- Finger block of a two-finger robot hand. Two parallel knuckles carry it, so that it moves without tilting.
- Datum: first knuckle's pin at (0, 0), on the mid-plane; x away from the cup, y toward the fingertip.
- First knuckle: 12 wide, round end of radius 4.5, turning on a Ø4 pin. It comes from below and swings from −8° to 38°.
- Second knuckle: a fork 20.2 wide inside, at (−15, 15), with a Ø4 pin fixed in it.
- Fingertip plate: 30 wide, back face at x −20.5, starting at y 22, held by two M3 screws at y 28, 5 either side of the mid-plane.
- Load: 30 N on the plate, at worst at y 60. That puts about 140 N on the second pin.
- Splashes of coffee.
- 3,000 a year.

One knuckle has to fit inside the finger and the other outside it, so the block is 20 mm thick and slotted for the first. I mill it from 6061 flat bar, with both eyes in one set-up, because the distance between the two eyes keeps the finger parallel.

The slot is 12.2 mm wide and leaves a 3.9 mm cheek on each side. It lies at 45° and reaches 8 mm from the pin, so the knuckle's 4.5 mm end swings free. The first pin is pressed into the cheeks (Ø3.98). The second turns in a Ø4.03 eye over the full 20 mm: 140 / (4 × 20) = 1.8 MPa, low enough to run without a bush.

About 3 mm of metal stands round each eye. The post behind the fingertip is some 10 mm thick at the screws, which gives the M3 threads 6.5 mm. Outer corners are rounded to 3 and 4.5 mm.

The model, in CadQuery:

```python
"""Finger."""

import cadquery as cq

PITCH = {1.6: 0.35, 2.5: 0.45, 3: 0.5, 4: 0.7, 5: 0.8, 6: 1}
TIGHT = 0.02  # off the hole, for a bought pin that is pressed in


def tapped(places, d, depth):
    """Blind threads; the drill goes two pitches further."""
    return places.cboreHole(d - PITCH[d], d, depth, depth + 2 * PITCH[d])


OUTER_PIVOT = (35, 59)
INNER_PIVOT = (20, 74)
PAD_FACE = 27
OUTER_W = 12
FINGER_W = 20
SIDE_PLAY = 0.1
PIN = 4
RUN = 0.03
TIP_T = 5
TIP_FROM = 22
POST_TO = 34
PAD_T = 1.5
FINGER_FORK = 8
TIP_THREAD = 6.5
FINGER_STEP = (INNER_PIVOT[0] - OUTER_PIVOT[0], INNER_PIVOT[1] - OUTER_PIVOT[1])
POST_FACE = PAD_T + TIP_T - PAD_FACE
TIP_SCREWS = [(0, z) for z in (-5, 5)]


def finger_blank():
    return (
        cq.Workplane("XY")
        .polyline([(0, -7), (7, 0), (-9, 22), (-11, POST_TO), (POST_FACE, POST_TO), (POST_FACE, -7 - POST_FACE)])
        .close()
        .extrude(FINGER_W / 2, both=True)
        .edges("|Z")
        .filter(lambda e: e.Center().y < POST_TO - 1)
        .fillet(4.5)
        .edges("|Z")
        .edges(">Y")
        .edges(">X")
        .fillet(3)
    )


def make_finger():
    fork = (
        cq.Workplane("XY")
        .box(30, 2 * FINGER_FORK, OUTER_W + 2 * SIDE_PLAY)
        .rotate((0, 0, 0), (0, 0, 1), 45)
    )
    finger = (
        finger_blank()
        .faces(">Z")
        .workplane(origin=(0, 0, 0))
        .hole(PIN - TIGHT)
        .pushPoints([FINGER_STEP])
        .hole(PIN + RUN)
        .cut(fork)
    )
    post = finger.faces("<X").workplane(origin=(POST_FACE, (TIP_FROM + POST_TO) / 2, 0))
    return tapped(post.pushPoints(TIP_SCREWS), 3, TIP_THREAD)


result = make_finger()
```
